- Houses a patrol robot's electronics beside its fuel cell and keeps drips and vapour off them.
- Datum: shelf top and cabinet centre line. The cell's clearance ends 70 mm left of centre; the cabinet wall starts at 223 mm, with a service window 336 wide and 275 mm high, centred lengthwise, from 5 mm below the shelf top to 270 above. Posts leave 360 mm of length, ribs 288 mm of height.
- Two M5 screws come up through the shelf 117.5 mm left, 130 ahead and 135 behind.
- Contents (width × height × depth): computer 150 × 110 × 55, router 30 × 100 × 70 with 22 mm plugs on its face, safety relay 45 × 100 × 110, converter, amplifier, two fuse blocks, and a 150 × 100 board on 8 mm spacers. About 2 kg.
- All must come out by the window; leads arrive from front and rear.
- 12 yearly.

One blank of 2 mm aluminium, laser cut and folded, makes the box: a back wall with four sides bent from it. The back wall stands towards the fuel cell, so it is the bulkhead between the two, and the open side faces the window. It is 330 mm long, 260 high and 125 deep. The relay sets the depth: with the wall it takes 112 mm.

Every unit sits on the back wall in pressed-in M4 nuts, so each screw is reached from the window. Four pressed standoffs carry the board.

Leads enter only by the end walls, through three 40 mm holes, two in front and one behind. The roof has no lead hole, and roof and floor lap over the end walls. Folding leaves gaps by which drips and vapour would get in: the four corners at the back wall are open by 5 mm, the laps by 0.5 mm, and each tab has a slot of 2 × 5 mm on either side. All of these are closed after folding with neutral silicone, as it gives off no acid that would attack aluminium and contacts. Tape on the outside backs it at the corners until it has cured, and beside the tabs it is wiped flush, so the lid still seats. The three lead holes are packed with closed-cell foam, round and between their leads; it comes out when a lead is changed.

Four tabs, 18 × 30 mm, turn in from the end walls and hold nuts for a lid. Holes for pressed nuts and standoffs are drilled, as they need a truer edge.

CAD program (CadQuery, mm):

```python
"""Electronics box. Its back wall is the bulkhead between the fuel cell and the electronics. Roof and floor lap over the end walls, whose tabs take the lid.
The origin lies on the shelf top, at the back wall's outer face, 75 mm left of the cabinet's centre line. Seen from the front, x points right, y to the rear and z up."""

import math
import cadquery as cq

SIDES = (1, -1)
CLINCH = {4: (5.4, 7.9, 2), 5: (6.4, 8.7, 2), 6: (8.7, 11, 4)}  # clinch nuts: hole, body, height


def corners(a, b):
    return [(s * a, e * b) for e in (-1, 1) for s in SIDES]


SKIN = 2
EAR_EDGE = 7
BOX_DEEP = 125
BOX_Y = 165
BOX_H = 260
BOX_TAB = (18, 30)
LID_SCREWS = [(e * (BOX_Y - 10), BOX_H / 2 + z) for e in (-1, 1) for z in (-55, 55)]
BOX_WAYS_X, BOX_GROMMET, BOX_NUTS = -85, (40, 32), (-130, 135)
BOX_WAYS = {"low": (-1, 75), "high": (-1, 185), "rear": (1, 105)}  # front or rear wall, height
BOX_UNITS = {  # middle on the back wall (y, z); width, height and depth; the way that its ears point. Each is screwed on from the lid's side.
    "Computer": ((-80, 184), (150, 110, 55), (0, 1)),
    "Router": ((57, 190), (30, 100, 70), (0, 1)),
    "Amplifier": ((86, 180), (20, 60, 45), (0, 1)),
    "Safety relay": ((122, 190), (45, 100, 110), (0, 1)),
    "Converter": ((15, 56), (30, 70, 55), (0, 1)),
    "Charge fuses": ((91, 31), (84, 46, 35), (1, 0)),
    "Service fuses": ((91, 81), (84, 46, 35), (1, 0)),
}
UNIT_EARS = {name: [(s * u * (size[0] / 2 + EAR_EDGE), s * v * (size[1] / 2 + EAR_EDGE)) for s in SIDES] for name, (_, size, (u, v)) in BOX_UNITS.items()}
UNIT_SCREWS = [(y + u, z + v) for name, ((y, z), _, _) in BOX_UNITS.items() for u, v in UNIT_EARS[name]]
CLINCH_STANDOFF_D = 4.2
MAIN_BOARD_AT = (-80, 60)
MAIN_BOARD_HOLES = corners(70, 45)
MAIN_STANDOFFS = [(MAIN_BOARD_AT[0] + y, MAIN_BOARD_AT[1] + z) for y, z in MAIN_BOARD_HOLES]


def slab(xs, ys, zs):
    size = [abs(b - a) for a, b in (xs, ys, zs)]
    middle = tuple((a + b) / 2 for a, b in (xs, ys, zs))
    return cq.Workplane("XY").box(*size).translate(middle)


def bent(outer, inner, bends, t, r):
    """The strip between two blocks; r is the inner radius of its bends."""
    return outer.edges(bends).fillet(r + t).cut(inner.edges(bends).fillet(r))


# After folding, neutral silicone closes the corners, the laps and the slots beside the tabs; foam packs the lead holes
relief, (tab, tab_w) = 2 * SKIN + 1, BOX_TAB

# Back wall with the end walls
xs, zs = relief - BOX_DEEP, (relief, BOX_H - relief)
box = bent(
    slab((xs, 0), (-BOX_Y, BOX_Y), zs),
    slab((xs, -SKIN), (SKIN - BOX_Y, BOX_Y - SKIN), zs),
    "|Z and >X", SKIN, SKIN,
)

# Back wall with the floor and roof
ys = (relief - BOX_Y, BOX_Y - relief)
box = box.union(bent(
    slab((-BOX_DEEP, 0), ys, (0, BOX_H)),
    slab((-BOX_DEEP, -SKIN), ys, (SKIN, BOX_H - SKIN)),
    "|Y and >X", SKIN, SKIN,
))
for z in (0, BOX_H - SKIN):
    box = box.union(slab((-BOX_DEEP, -relief), (-BOX_Y, BOX_Y), (z, z + SKIN)))
for e in SIDES:
    box = box.union(slab((-BOX_DEEP, -relief), (e * (BOX_Y - SKIN), e * BOX_Y), (SKIN + 0.5, BOX_H - SKIN - 0.5)))

# Lid tabs
for y, z in LID_SCREWS:
    e = math.copysign(1, y)
    box = box.cut(slab((-BOX_DEEP, relief - BOX_DEEP), (y, e * BOX_Y), (z - tab_w / 2 - SKIN, z + tab_w / 2 + SKIN)))
    zs = (z - tab_w / 2, z + tab_w / 2)
    box = box.union(bent(
        slab((-BOX_DEEP, -BOX_DEEP / 2), (e * (BOX_Y - tab), e * BOX_Y), zs),
        slab((SKIN - BOX_DEEP, -BOX_DEEP / 2), (e * (BOX_Y - tab), e * (BOX_Y - SKIN)), zs),
        "|Z and <X and " + (">Y" if e > 0 else "<Y"), SKIN, SKIN,
    ))

# Holes
box = box.cut(cq.Workplane("YZ", origin=(-BOX_DEEP, 0, 0)).pushPoints(LID_SCREWS).circle(CLINCH[4][0] / 2).extrude(SKIN))
for e, z in BOX_WAYS.values():
    box = box.cut(cq.Workplane("XZ", origin=(BOX_WAYS_X, e * BOX_Y, z)).circle(BOX_GROMMET[0] / 2).extrude(e * SKIN))
box = box.cut(cq.Workplane("XY").pushPoints([(BOX_WAYS_X / 2, y) for y in BOX_NUTS]).circle(CLINCH[5][0] / 2).extrude(SKIN))
box = box.cut(cq.Workplane("YZ").pushPoints(UNIT_SCREWS).circle(CLINCH[4][0] / 2).extrude(-SKIN))
box = box.cut(cq.Workplane("YZ").pushPoints(MAIN_STANDOFFS).circle(CLINCH_STANDOFF_D / 2).extrude(-SKIN))

result = box
```
